- Purpose: a stub axle for one road wheel of a 300 kg tracked robot.
- Datum: the outer face of the suspension arm. The arm is 12 thick with a 16 reamed hole, and an M10 bolt of A4-80 stainless steel comes through from behind.
- The wheel turns on two 6004 bearings (20 × 42 × 12, inner ring 27 outside), at 13 to 25 and 73 to 85 from the datum. A loose spacer keeps their inner rings apart.
- A thin M16 nut, 8 high, clamps the inner rings. A flat cap closes the wheel at 97.
- Worst load: 1.7 kN upwards at 53 from the datum, with 0.85 kN sideways at the ground, 77 below the axis.
- Mud, water and grit.
- Quantity: 1,600 a year.

The axle is turned from S355 bar, with both bearing seats cut in one chucking so that they run true to each other, and then zinc plated, all but its collar, which is welded to the arm. C45 would be stronger, but tends to crack beside a weld, and zinc makes a weld porous.

A 16 pilot enters the arm and stops 0.5 short of its back, so the bolt pulls the 26 collar hard on to the arm's face. That collar is also the bearing's shoulder, and stays inside the 27 inner ring. The seats are 19.98, so bearings slide on by hand and the nut clamps them through the spacer.

At the shoulder, 13 from the arm, bending is 1.7 kN × 40 mm + 0.85 kN × 77 mm = 133 N m, or 181 MPa in a 20 mm section with a 10 mm hole, about half of what S355 yields at. At the arm's face it is 156 N m, which the weld must hold; that joint needs a load test. The bolt alone would fall short by 50 N m: at 24 kN, 70% of its yield, it keeps the collar's face, 25 across inside its bevel, shut only up to 24 kN × (25² + 16²) / (8 × 25) mm = 106 N m. So the collar is welded to the arm all round with a 4 fillet, which carries the 156 N m at about 104 MPa. A larger one has no room: the arm's end is 36 across, which leaves 5 of its face round the collar.

An M10 bolt holds the collar down while it is welded. The arm's designer is asked to have the arm painted only after that, together with the collar, and with the axle's seats, threads and the collar's end, which the bearing is clamped against, masked. A bent axle is replaced with its arm.

The M16 thread has a relief groove, so the nut can bear on the ring. It ends at 96.5, half a millimetre inside the cap.

The part in CadQuery (millimetres):

```python
"""Wheel axle: steel S355, zinc plated all but its collar, which is welded to the arm all round with a 4 fillet."""

import cadquery as cq

EDGE = 0.5  # lead-in on turned ends, bores and shoulders
SLIP = 0.04
SEAT = 0.02
TRACK_Y = 329
WHEEL_W = 88
WHEEL_Y = TRACK_Y - WHEEL_W / 2
ARM_Y = 264
ARM_T = 12
AXLE_PILOT, AXLE_TAP = 16, 26
B6004 = (20, 27, 42, 12)
WHEEL_SEATS = (4, 64)  # where the bearings begin, from the inner face
AXLE_KINDS = {  # the face that it stands on, the length of its pilot, its bearings and their seats, its nut, its collar
    "Wheel axle": (ARM_Y + ARM_T, ARM_T, B6004, WHEEL_SEATS, 16, 26),
}


def axle_levels(stands_on, plate, bearing, seats):
    """An axle's back, its shoulder, where its nut bears, and its end."""
    face = WHEEL_Y - stands_on
    return 0.5 - plate, face + seats[0], face + seats[1] + bearing[3], face + WHEEL_W - 0.5


def make_axle(stands_on, plate, bearing, seats, thread, collar):
    """A stub axle; z = 0 is the face of the plate that it is piloted in and bolted to. The bearings slide on, and the nut clamps their inner rings."""
    back, shoulder, nut, end = axle_levels(stands_on, plate, bearing, seats)
    pilot, d = AXLE_PILOT - SLIP, bearing[0] - SEAT
    relief = thread - 2.6
    half_section = [
        (0, back),
        (pilot / 2 - EDGE, back),
        (pilot / 2, back + EDGE),
        (pilot / 2, 0),
        (collar / 2 - EDGE, 0),
        (collar / 2, EDGE),
        (collar / 2, shoulder - EDGE),
        (collar / 2 - EDGE, shoulder),
        (d / 2, shoulder),
        (d / 2, nut - 3.5 - EDGE),
        (d / 2 - EDGE, nut - 3.5),
        (relief / 2, nut - 3.5),
        (relief / 2, nut),
        (thread / 2, nut),
        (thread / 2, end - EDGE),
        (thread / 2 - EDGE, end),
        (0, end),
    ]
    axle = cq.Workplane("XZ").polyline(half_section).close().revolve(360, (0, 0), (0, 1))
    bore = cq.Workplane("XY", origin=(0, 0, back)).circle(10 / 2).extrude(AXLE_TAP)
    return axle.cut(bore)


result = make_axle(*AXLE_KINDS["Wheel axle"])
```
